The right thigh of a pedalling toy links hip and knee, 16 mm apart, and a child should be able to join it to the shin without tools. The hip journal is 5.8 mm across and runs from a shoulder to a cap 4.7 mm further out. The shin's knee pin is 5.6 mm across and starts level with that shoulder. At its end, also 4.7 mm out, it has a lug 2 mm wide that reaches 3.9 mm from the pin's centre and points at the ankle. In motion, the angle at the knee between hip and ankle stays between 74° and 115°. The leg swings about 45 times a minute and may be pulled with 50 N. Quantity: 100,000 a year.

The lug can hold the knee together if the thigh lets it through at an angle that never occurs in running. So the knee's hole has a notch, 2.5 mm wide and reaching 4.15 mm from the centre, that points at the hip. The lug passes only with the leg folded shut, at least 74° away from any working position.

The link is 4.3 mm thick and has 0.4 mm of side play between shoulder and cap. Both holes are 0.25 mm larger than their pins and slightly tapered for the mould.

It is ABS, cored from the inner side so that the outside stays closed, with a 1.3 mm skin and solid material round the holes. At 50 N the knee's eye sees about 50 / (2 × 2.9 × 4.3) = 2 MPa.

The upper edge is arched and the outer edge has a 0.9 mm chamfer, which gives it the look of a limb.

The part in CadQuery (millimetres):

```python
"""Right thigh. Its origin is the knee, on its inner face, and the hip lies on +x."""

from math import acos, atan2, cos, degrees, hypot, radians, sin, tan
import cadquery as cq

DRAFT, PIVOT_DRAFT = 0.7, 0.55
WALL = 1.3
RIB = 1.2
PLAY = 0.25  # on the diameter of a plastic pivot
LEAD = 0.3  # lead-in chamfers
HIP_D = 5.8
THIGH_LENGTH, THIGH_IN, THIGH_OUT = 16, 19.7, 24
THIGH_HIP_R, THIGH_KNEE_R, THIGH_ARCH_R, THIGH_EDGE = 6.4, 5.8, 20, 0.9
KNEE_D = 5.6
KNEE_LUG_W = 2
KNEE_LUG_REACH = 1.1


def polar(radius, angle, centre=(0, 0)):
    return centre[0] + radius * cos(radians(angle)), centre[1] + radius * sin(radians(angle))


def heading(start, end):
    return degrees(atan2(end[1] - start[1], end[0] - start[0]))


def meet(a, from_a, b, from_b):
    """The point at those distances from a and b that lies left of the way from a to b."""
    span = hypot(b[0] - a[0], b[1] - a[1])
    return polar(from_a, heading(a, b) + degrees(acos((from_a**2 + span**2 - from_b**2) / (2 * from_a * span))), a)


def lean(height, draft=DRAFT):
    """What the draft takes off a face of that height."""
    return abs(height) * tan(radians(draft))


thick, knee, hip = THIGH_OUT - THIGH_IN, (0, 0), (THIGH_LENGTH, 0)
arch = meet(hip, THIGH_ARCH_R - THIGH_HIP_R, knee, THIGH_ARCH_R - THIGH_KNEE_R)
under = -degrees(acos((THIGH_KNEE_R - THIGH_HIP_R) / THIGH_LENGTH))


def outline(inset=0):
    """The thigh's plan, drawn in by the inset all round."""
    arch_r, hip_r, knee_r = THIGH_ARCH_R - inset, THIGH_HIP_R - inset, THIGH_KNEE_R - inset
    knee_top, hip_top = (polar(arch_r, heading(arch, end), arch) for end in (knee, hip))
    knee_low, hip_low = polar(knee_r, under), polar(hip_r, under, hip)
    return (
        cq.Workplane("XY")
        .moveTo(*knee_top)
        .threePointArc(polar(arch_r, 90, arch), hip_top)
        .threePointArc(polar(hip_r, 0, hip), hip_low)
        .lineTo(*knee_low)
        .threePointArc(polar(knee_r, 180), knee_top)
        .close()
    )


def pivot_hole(at, journal_d):
    """A cored hole, journal_d and its play across at half its length, its mouth at z = 0 chamfered."""
    r, taper = (journal_d + PLAY) / 2, lean(thick, PIVOT_DRAFT) / 2
    return (
        cq.Workplane("XZ", origin=(at[0], at[1], 0))
        .polyline([(0, 0), (r + taper + LEAD, 0), (r + taper, LEAD), (r - taper, thick), (0, thick)])
        .close()
        .revolve(360, (0, 0, 0), (0, 1, 0))
    )


thigh = outline().extrude(thick, taper=DRAFT).faces(">Z").edges().chamfer(THIGH_EDGE)

# cored from the inner side
depth = thick - WALL
hollow = outline(1.5 * RIB).extrude(depth, taper=DRAFT)
for x, y in (knee, hip):
    boss_r = THIGH_HIP_R - RIB
    hollow = hollow.cut(cq.Workplane(obj=cq.Solid.makeCone(boss_r, boss_r + lean(depth), depth, cq.Vector(x, y, 0))))

# the shin's lug passes this notch only when the leg is folded shut
notch_end = KNEE_D / 2 + KNEE_LUG_REACH + PLAY
notch = (
    cq.Workplane("XY")
    .center(notch_end / 2, 0)
    .rect(notch_end, KNEE_LUG_W + 2 * PLAY)
    .extrude(thick, taper=DRAFT)
)

result = thigh.cut(hollow).cut(pivot_hole(hip, HIP_D)).cut(pivot_hole(knee, KNEE_D)).cut(notch)
```
